We need the lid of a robot vacuum's suction fan; it also forms the floor of the duct that brings the air from the dust bin. 100,000 a year.

Origin: impeller axis, at the rim of the fan housing; x forward, z up. The housing's scroll grows in quarter turns from a radius of 25.5 to 40.5 mm and ends in an outlet at x = -30, between y = 12 and 43. Its walls are 1.8 mm thick. Screw posts stand at (6, -36), (6, 44.8) and (-30.7, -3), for 2.2 mm screws.

The impeller is 48 mm across. Its blades begin at a radius of 10 mm and end 0.7 mm below the rim. The duct stands on your part: it is round, of 21 mm radius, about the axis, and widens forward to y = ±32.5. It ends at a face at x = 40.2 that leans back 8°. The first two screws also hold the duct.

Air is at room temperature, about 6 litres a second, with a 700 Pa rise.

One flat plate can close the scroll below and the duct above, so its outline is simply the two footprints joined. The front edge is cut to the same 8° lean as the duct's mouth.

The load is small: 700 Pa over a 60 mm circle is 2 N. A plate of 1.8 mm carries that and matches the walls it stands on. It meets only room air, so plain ABS will do, injection moulded.

The inlet is 26 mm across, concentric with the impeller. Its edge, at a radius of 13 mm, leaves the inner 3 mm of the blades open to the incoming air. Six litres a second pass it at 11 m/s. A 1 mm chamfer on the upper side eases the air round the edge.

Since the blades run 0.7 mm below it, the underside stays flat, without ribs. Three plain holes of 2.4 mm take the screws. The one at the rear holds the cover alone, and the other two clamp it together with the duct.

The model, in CadQuery:

```python
"""Fan cover. X and y count from the impeller's axis, but z from the floor under the robot: the rim of the fan housing is at z = 45.2."""

from math import acos, asin, atan2, cos, degrees, hypot, radians, sin, tan
import cadquery as cq

WALL = 2.0
THIN = 1.8
CLEAR = 2.4
BOSS = 4.8
DECK_Z = 71
BIN_REAR = -69
BIN_TOP = 68
BIN_LEAN = 8
BIN_PLAY = 2
FAN_X = -112
FAN_Z = 30.5
FAN_COVER_Z = 45.2
DUCT_Z = 47
DUCT_Y = 29
SCROLL_R, SCROLL_STEP, TONGUE_Y, OUTLET_X = 25.5, 5, 12, -30
FAN_SCREWS = [(6, -36), (6, 44.8), (-30.7, -3)]


def polar(r, angle, at=(0, 0)):
    return at[0] + r * cos(radians(angle)), at[1] + r * sin(radians(angle))


def belt(plane, *circles):
    """The outline of a belt laid counter-clockwise round circles (x, y, r)."""
    pairs = list(zip(circles, circles[1:] + circles[:1]))
    normals = [degrees(atan2(b[1] - a[1], b[0] - a[0]) - acos((a[2] - b[2]) / hypot(b[0] - a[0], b[1] - a[1]))) for a, b in pairs]
    wire = plane.moveTo(*polar(circles[0][2], normals[-1], circles[0]))
    for (a, b), before, after in zip(pairs, normals[-1:] + normals, normals):
        middle = before + (after - before) % 360 / 2
        wire = wire.threePointArc(polar(a[2], middle, a), polar(a[2], after, a))
        wire = wire.lineTo(*polar(b[2], after, b))
    return wire.close()


def bin_rear(z, outside=0.0):
    """X of the bin's leaning rear wall at a height, from the robot's centre; the impeller's axis is at FAN_X."""
    return BIN_REAR + (BIN_TOP - z) * tan(radians(BIN_LEAN)) - outside


DUCT_GAP = 2 * BIN_PLAY + WALL


def volute(plane, outside, outlet):
    """A scroll that grows by a step in each quarter turn, and ends in a straight outlet at the rear."""
    r, c, y = SCROLL_R + outside, SCROLL_STEP / 2, TONGUE_Y - outside
    start = 180 - degrees(asin((y + c) / r))
    wire = plane.moveTo(*polar(r, start, (-c, -c)))
    wire = wire.threePointArc(polar(r, (start + 180) / 2, (-c, -c)), (-c - r, -c))
    for k, centre in enumerate([(c, -c), (c, c), (-c, c)], 1):
        radius = r + k * SCROLL_STEP
        wire = wire.threePointArc(polar(radius, 135 + 90 * k, centre), polar(radius, 180 + 90 * k, centre))
    side = c + r + 3 * SCROLL_STEP
    return wire.lineTo(outlet, side).lineTo(outlet, y).close()


thickness = DUCT_Z - FAN_COVER_Z
rim = cq.Workplane("XY", origin=(0, 0, FAN_COVER_Z))
half = DUCT_Y + 3.5

fan = volute(rim, THIN, OUTLET_X).extrude(thickness)
bosses = rim.pushPoints(FAN_SCREWS).circle((BOSS + 0.4) / 2).extrude(thickness)
duct = belt(rim, (0, 0, 21), (30, 4 - half, 4), (60, 4 - half, 4), (60, half - 4, 4), (30, half - 4, 4)).extrude(thickness)

# All that lies ahead of the duct's leaning mouth.
duct_face = (
    cq.Workplane("XZ")
    .polyline([(bin_rear(z, DUCT_GAP) - FAN_X, z) for z in (FAN_Z, DECK_Z)] + [(100, DECK_Z), (100, FAN_Z)])
    .close()
    .extrude(60, both=True)
)

cover = (
    fan.union(bosses)
    .union(duct)
    .cut(duct_face)
    .copyWorkplane(cq.Workplane("XY", origin=(0, 0, DUCT_Z)))
    .pushPoints([(0, 0)])
    .cskHole(26, 28, 90)
    .pushPoints(FAN_SCREWS)
    .hole(CLEAR)
)

result = cover
```
